The upper run of a rubber track rests on a 100 mm roller above the vehicle's side beam. Two of these parts, one on each side of the 60 mm wide, 80 mm high steel beam, hold the roller's fixed axle. Its axis is 150 mm above the beam's top, and its ends are 20 mm spigots with M12 threads. The roller should lift out upwards.

The track loads the roller with 1.9 kN, mostly downwards. Its guide horns pass directly over both parts, 28 mm above the axis. Ahead of the roller the track slopes down to the front at 32°, with the line of the horns' tips still 28 mm from the axis. Between the parts stands a 12 mm steel lug, starting 43 mm behind the axis and reaching 63 mm above the beam. A spring pushes it backwards with up to 11.4 kN, 38 mm above the beam, and the lug needs bracing. The yearly number is 600.

The lug decides this shape more than the roller. Alone, its foot would see 11,400 x 38 / 1,440 = 300 MPa, too near yield for a welded joint that is struck by every stone. So the bracket leans backwards from the axle and passes beside the lug, where it can be welded to it.

I laser-cut it from 6 mm S355. At the beam's top it is about 59 mm wide, and half the spring's force gives 62 MPa there. The foot reaches 40 mm down the beam's side for its weld.

At the head, an open slot 20.3 mm wide takes the axle's spigot from above, and screws into the axle's ends clamp it. The roller then comes out without spreading the brackets. The head ends 12 mm above the axis, which leaves 16 mm under the horns straight above it. The tightest place is its front corner, rounded to 5 mm: it reaches 19 sin 32° + 7 cos 32° + 5 = 21 mm towards the sloping track, and so clears the horns by 7 mm.

The part in CadQuery (millimetres):

```python
"""Roller bracket."""

import cadquery as cq

CHEEK = 6
ROLLER_AT = (-190, 440)
SPIGOT = 20
BEAM_Z = 250

foot = BEAM_Z - ROLLER_AT[1]
bracket = (
    cq.Workplane("XZ")
    .polyline([(-24, 12), (-24, -24), (55, foot), (115, foot), (24, -10), (24, 12)])
    .close()
    .extrude(CHEEK / 2, both=True)
    .edges("|Y")
    .fillet(5)
)

# open slot for the axle's spigot
slot = (
    cq.Workplane("XZ")
    .center(0, 30)
    .slot2D(60 + SPIGOT + 0.3, SPIGOT + 0.3, 90)
    .extrude(CHEEK, both=True)
)

result = bracket.cut(slot)
```
